Two microswitches limit a robot's steering. They need a flat carrier on top of the steering beam, round the steering axis. Datum: that axis, with x running rearward along the beam.

- Beam: 40 mm square tube with 4 mm corner radii, so its flat top is 32 mm wide. Threaded inserts M5 lie at x = 38 and x = 58.
- The insert at x = 58 also takes the screw of a 12 mm stop post, which stands on the carrier.
- A 35.6 mm tube rises through the beam on the axis, with a weld of up to 2.5 mm round its foot. It ends 3.04 mm above the beam, and the carrier's top must be level with it.
- Switches: 20 x 10 x 6.4 mm, lying between 41 and 51 mm from the axis on each side. Their M2 screws are at x = ±4.75, y = ±48.
- Switch forces are a few newtons.
- One a year, indoors.

Level with the tube's end means 3.04 mm thick. That is 11 gauge in steel, but aluminium is stocked at 3 mm, which leaves the top 0.04 mm low, less than the sheet's own tolerance. So this is a flat cut part in 3 mm 5052-H32. M2 threads at 0.4 mm pitch get more than seven turns in it, and the switches need no nuts underneath.

The outline is three simple shapes joined. A ring of 28 mm radius surrounds the tube. A 32 mm wide tail, as wide as the beam's flat, runs back to x = 68 and takes both M5 screws. A cross-piece 24 mm wide reaches 54 mm to each side, beyond the backs of the switches.

The centre hole is 41 mm, which leaves 2.7 mm round the tube for the weld.

The sides overhang the beam by 34 mm, which is harmless at a few newtons. The switch holes are drilled and tapped after cutting.

The model, in CadQuery:

```python
"""Switch plate."""

import cadquery as cq

TUBE = 40
STEEL_R = 4
SHELF_T = 3.04  # up to the tube's end; cut from 3 mm sheet
CLEAR = {2: 2.4, 3: 3.4, 4: 4.5, 5: 5.5, 6: 6.6, 8: 9}  # ISO 273 medium
STOP_R = 58
SWITCH_R = 41
SWITCH_HOLES = 9.5
SWITCH_HOLE_X = 7
HEAD_TUBE_D = 35.6
WELD_ROOM = 2.7
SWITCH_RING, SWITCH_TAIL, SWITCH_WING, SWITCH_WING_W, SWITCH_PLATE_SCREW = 28, 68, 54, 24, 38

tail = cq.Workplane("XY").box(SWITCH_TAIL, TUBE - 2 * STEEL_R, SHELF_T, centered=(False, True, False))
wings = cq.Workplane("XY").box(SWITCH_WING_W, 2 * SWITCH_WING, SHELF_T, centered=(True, True, False))

result = (
    cq.Workplane("XY")
    .circle(SWITCH_RING)
    .extrude(SHELF_T)
    .union(tail)
    .union(wings)
    .edges("|Z")
    .fillet(2.5)
    .faces(">Z")
    .workplane(origin=(0, 0, 0))
    .pushPoints([(0, 0)])
    .hole(HEAD_TUBE_D + 2 * WELD_ROOM)
    .pushPoints([(SWITCH_PLATE_SCREW, 0), (STOP_R, 0)])
    .hole(CLEAR[5])
    .rarray(SWITCH_HOLES, 2 * (SWITCH_R + SWITCH_HOLE_X), 2, 2)
    .hole(2)
)
```
